The payload of a camera drone hangs on eight of these pins, each resting on a hollow rubber ball.

- The ball stands on a plate and is 10 mm high. Its top is 12 mm across, with a mouth 9 mm wide and 1.2 mm deep; below that the way through is 6.4 mm.
- The plate under the ball has a 9 mm hole.
- The payload's yoke lies 7 mm below the plate's upper face. An M3 × 8 screw comes up through its 3 mm pad.
- The pin must not touch the ball's lower bore at rest.
- If the rubber tears, the payload must not fall.
- Load: 16 N, or 24 N in a hard landing.
- 16,000 a year; low weight.

The load is only 24 N, so weight and safety settle the shape, not strength: turned 6061.

From yoke to ball top is 7 + 10 = 17 mm, which is the stem's length up to the cap. The stem is 5 mm thick, 0.7 mm clear of the bore all round. It still leaves 1 mm of wall round an M3 thread, 7 mm deep, for the 5 mm of screw that passes the pad.

Under the cap a shoulder of 9 mm, 1.2 mm high, fits the ball's mouth and centres the pin. The cap is 13 mm across, so it covers the ball's 12 mm top. It is also too large for the plate's 9 mm hole: with the rubber gone, it lands on the plate and holds the payload.

The cap is 2 mm thick and flat on top, and the pin weighs 1.6 g. A cap 4.5 mm thick with a small 6 mm knob would miss the low weight asked for: it adds 1.1 g a pin and over 8 g a drone, and the load needs neither. The 2 mm cap, resting on the ball up to 1.5 mm outside the shoulder, bends at 24 × 1.5 / (π × 9 × 2² / 6) = 2 MPa, and 6061-T6 yields at about 270 MPa.

A pin that is round all over can turn in the rubber while its screw is tightened from below. A screwdriver slot across the cap's top, 1 mm wide and 1 mm deep, holds it. Under the slot 1 mm of cap is left; even if the whole cap were that thin, it would bend at only 24 × 1.5 / (π × 9 × 1² / 6) = 8 MPa.

The part in FreeCAD (millimetres):

```python
"""Damper pin."""

import FreeCAD as App
import Part
from FreeCAD import Vector

PITCH = {2.5: 0.45, 3: 0.5, 4: 0.7}
UPPER_Z = 423
LOWER_Z = 335.5
HANGER_FOOT = -72
DAMPER_H = 10
DAMPER_CAP = (13, 2)
DRIVER_SLOT = (1, 1)  # wide, deep; a screwdriver holds the pin while its screw is tightened
DAMPER_MOUTH = 9
DAMPER_RIM = 1.2
STEM_D = 5
YOKE_TOP = 8.5
SEAT_Z = UPPER_Z + HANGER_FOOT
STEM_L = SEAT_Z + DAMPER_H - LOWER_Z - YOKE_TOP


def spun(profile):
    """A solid of revolution about z from corners (r, z)."""
    points = [Vector(r, 0, z) for r, z in profile]
    face = Part.Face(Part.makePolygon(points + points[:1]))
    return face.revolve(Vector(0, 0, 0), Vector(0, 0, 1), 360)


def tapped(d, depth):
    """A blind tapped hole, with the tap drill's run-out and point."""
    core, end = (d - PITCH[d]) / 2, depth + 2 * PITCH[d]
    return spun([(0, 0), (d / 2, 0), (d / 2, depth), (core, depth), (core, end), (0, end + 0.6 * core)])


PIN_TOP = STEM_L + DAMPER_CAP[1]
DAMPER_PIN_PROFILE = [(STEM_D / 2 - 0.3, 0), (STEM_D / 2, 0.3),
                      (STEM_D / 2, STEM_L - DAMPER_RIM), (DAMPER_MOUTH / 2 - 0.3, STEM_L - DAMPER_RIM),
                      (DAMPER_MOUTH / 2, STEM_L - DAMPER_RIM + 0.3),
                      (DAMPER_MOUTH / 2, STEM_L), (DAMPER_CAP[0] / 2, STEM_L), (DAMPER_CAP[0] / 2, PIN_TOP - 0.5),
                      (DAMPER_CAP[0] / 2 - 0.5, PIN_TOP)]

pin = spun([(0, 0), *DAMPER_PIN_PROFILE, (0, PIN_TOP)])
pin = pin.cut(tapped(3, 7))
slot = Part.makeBox(2 * DAMPER_CAP[0], DRIVER_SLOT[0], 2 * DRIVER_SLOT[1],
                    Vector(-DAMPER_CAP[0], -DRIVER_SLOT[0] / 2, PIN_TOP - DRIVER_SLOT[1]))

result = pin.cut(slot)
Part.show(result)
```
